- Bearing for a small wooden cradle that tilts a drone's motor 30° each way, at up to 180°/s.
- It sits in a 6.0 mm hole through a plywood cheek 6 mm thick.
- It turns on a fixed stainless pin, 3.96 mm in diameter.
- Outside the cheek, 0.85 mm away with the cradle centred, stands a fixed steel washer of 6 mm outside diameter. The wood must never rub on it, and at least 0.2 mm must stay free because the plywood swells.
- Load: up to 10 N across the pin in a hard landing, about 3.4 N at full thrust.
- No regular greasing; damp air and grass.
- 100 a year.

Plywood would wear oval on a steel pin, so a metal sleeve takes the motion. Free-cutting brass runs on stainless steel without grease at this load: 10 N on 4 x 6.6 mm is 0.4 MPa. It turns easily from bar, and it does not rust.

- Bore 4.0 mm: 0.04 mm of play on the pin.
- Body 5.9 mm, as long as the cheek is thick: 0.05 mm all round for glue. The bushes are glued in with the pin through both, which lines them up even if the wooden holes don't.
- Flange 8 mm across and 0.6 thick: it covers the hole's edge and meets the washer before the wood can, and leaves 0.25 mm free.

A 0.3 mm chamfer leads the body into its hole.

The model, in OpenSCAD:

```openscad
// Pivot bush.

$fn = 96;

THICK_PLY = 6;
EDGE = 0.3;  // chamfer on turned ends
PIVOT_D = 4;
BUSH_D = 5.9;
BUSH_FLANGE_D = 8;
BUSH_FLANGE = 0.6;

module bush() {
    rotate_extrude()
        polygon([
            [PIVOT_D / 2, -THICK_PLY],
            [BUSH_D / 2 - EDGE, -THICK_PLY],
            [BUSH_D / 2, -THICK_PLY + EDGE],
            [BUSH_D / 2, 0],
            [BUSH_FLANGE_D / 2, 0],
            [BUSH_FLANGE_D / 2, BUSH_FLANGE],
            [PIVOT_D / 2, BUSH_FLANGE]
        ]);
}

bush();
```
